- Four a year, all in one product.
- Task: hold an auger's lower bearing away from its packing gland, so that leaking asphalt drops out between them.
- Datum: the end plate's face. The gland's flange ends at 8 mm; the bearing's flange must sit at 65 mm, parallel to it.
- The four stand at the corners of an 83 mm square around the shaft. An M10 bolt runs through each, from the bearing into the end plate, and clamps with about 20 kN.
- Between them the gland's follower, 52 mm wide, slides along the shaft. Its two nuts need room for a 10 mm spanner.
- Wet, gritty and outdoors.

Length is given by the two faces: 65 - 8 = 57 mm. What remains is the diameter. With a bore of 11 mm for the M10 bolt, a 20 mm outside leaves 219 mm² of steel, and 20 kN presses it with 91 MPa, well inside what mild steel bears.

A thicker pillar would cost room. At 20 mm its inner edge is 31.5 mm from the shaft's middle plane, 5.5 mm clear of the follower's side, and 63 mm stays open between neighbours for the spanner.

The pillars are turned from bar, because both ends must be square and all four equally long, or the bearing would sit askew on the shaft. They are plain sleeves with no threads, so they are zinc plated without masking. Deep in the 11 mm bore the zinc stays thin, but a little rust there does small harm to a wall of 4.5 mm.

The model, in FreeCAD:

```python
"""Bearing pillar. z = 0 is its foot on the gland's flange, 8 mm out from the end plate's face; z runs toward the bearing."""

import FreeCAD as App
import Part
from FreeCAD import Vector

CLEAR = {3: 3.4, 4: 4.5, 5: 5.5, 6: 6.6, 8: 9, 10: 11, 12: 13}  # clearance holes; a hole at a thread's own size is tapped

PACKING_FLANGE_T = 8
PILLAR_D = 20
STAND_OFF = 65


def make_bearing_pillar():
    return sleeve(PILLAR_D, CLEAR[10], STAND_OFF - PACKING_FLANGE_T)


def sleeve(d, bore, length):
    return Part.makeCylinder(d / 2, length).cut(Part.makeCylinder(bore / 2, length))


result = make_bearing_pillar()
Part.show(result)
```
